An accelerometer board hangs beneath the moving stage of a shake table, with its components facing down. This part covers them from below. Positions are from the board's centre, with x toward its socket.

- Board: 54 mm in x, 44 mm in y. M3 screws come up through the case and the board on a 38 x 35 mm rectangle.
- Socket: 14 mm wide and 13 mm high, in the middle of the +x edge and flush with it. It is the tallest component.
- Four trimmer screws, at x -5 and 8, y ±12, must be adjustable with the case fitted.
- Shaking: 2.5 g in use, about 13 g in an emergency stop.
- It hangs on soft rubber, so it should be light.
- 100 a year, without tooling.

Light weight and small numbers point to a printed tray in PA12. With a 2 mm floor and walls it weighs roughly 11 g, so even 13 g of shaking loads it with only about 1.4 N.

The tray is 54 x 44 mm, like the board, and 16.5 mm high. That leaves 14.5 mm inside, 1.5 mm more than the socket needs. Four 7.5 mm bosses rise to the board, so the screws clamp through solid plastic and do not bend the floor.

A notch 14.8 mm wide and 13.4 mm deep, open at the rim, lets the tray slip over the socket from below. Four 5 mm holes in the floor admit a screwdriver to the trimmers.

It is printed floor down. Walls, bosses and notch then all rise straight up, without support.

The model, in CadQuery:

```python
"""Accelerometer case."""

import cadquery as cq

CLEAR = {3: 3.4, 4: 4.5, 5: 5.5, 6: 6.6}
BOX_R = 3
BOSS_D = 7.5
CASE_W = 54
CASE_L = 44
CASE_H = 16.5
CASE_WALL = 2
CASE_HOLES = (38, 35)
DIN_W = 14
DIN_H = 13
TRIMMERS_X, TRIMMERS_Y, TRIM_HOLE = (-5, 8), 12, 5  # screws of the zero and gain trimmers, reached through the case
SIDES = (-1, 1)

pocket = (
    cq.Workplane("XY", origin=(0, 0, CASE_WALL))
    .rect(CASE_W - 2 * CASE_WALL, CASE_L - 2 * CASE_WALL)
    .extrude(CASE_H)
    .edges("|Z")
    .fillet(BOX_R - CASE_WALL)
)
bosses = (
    cq.Workplane("XY", origin=(0, 0, CASE_WALL))
    .rarray(*CASE_HOLES, 2, 2)
    .circle(BOSS_D / 2)
    .extrude(CASE_H - CASE_WALL)
)
din_slot = cq.Workplane("XY", origin=(CASE_W / 2, 0, CASE_H - DIN_H - 0.4)).box(
    4 * CASE_WALL, DIN_W + 0.8, DIN_H + 0.4, centered=(True, True, False)
)

case = (
    cq.Workplane("XY")
    .rect(CASE_W, CASE_L)
    .extrude(CASE_H)
    .edges("|Z")
    .fillet(BOX_R)
    .cut(pocket)
    .union(bosses)
    .faces(">Z")
    .workplane(origin=(0, 0, CASE_H))
    .rarray(*CASE_HOLES, 2, 2)
    .hole(CLEAR[3])
    .faces(">Z")
    .workplane(origin=(0, 0, CASE_H))
    .pushPoints([(x, s * TRIMMERS_Y) for x in TRIMMERS_X for s in SIDES])
    .hole(TRIM_HOLE)
    .cut(din_slot)
)

result = case
```
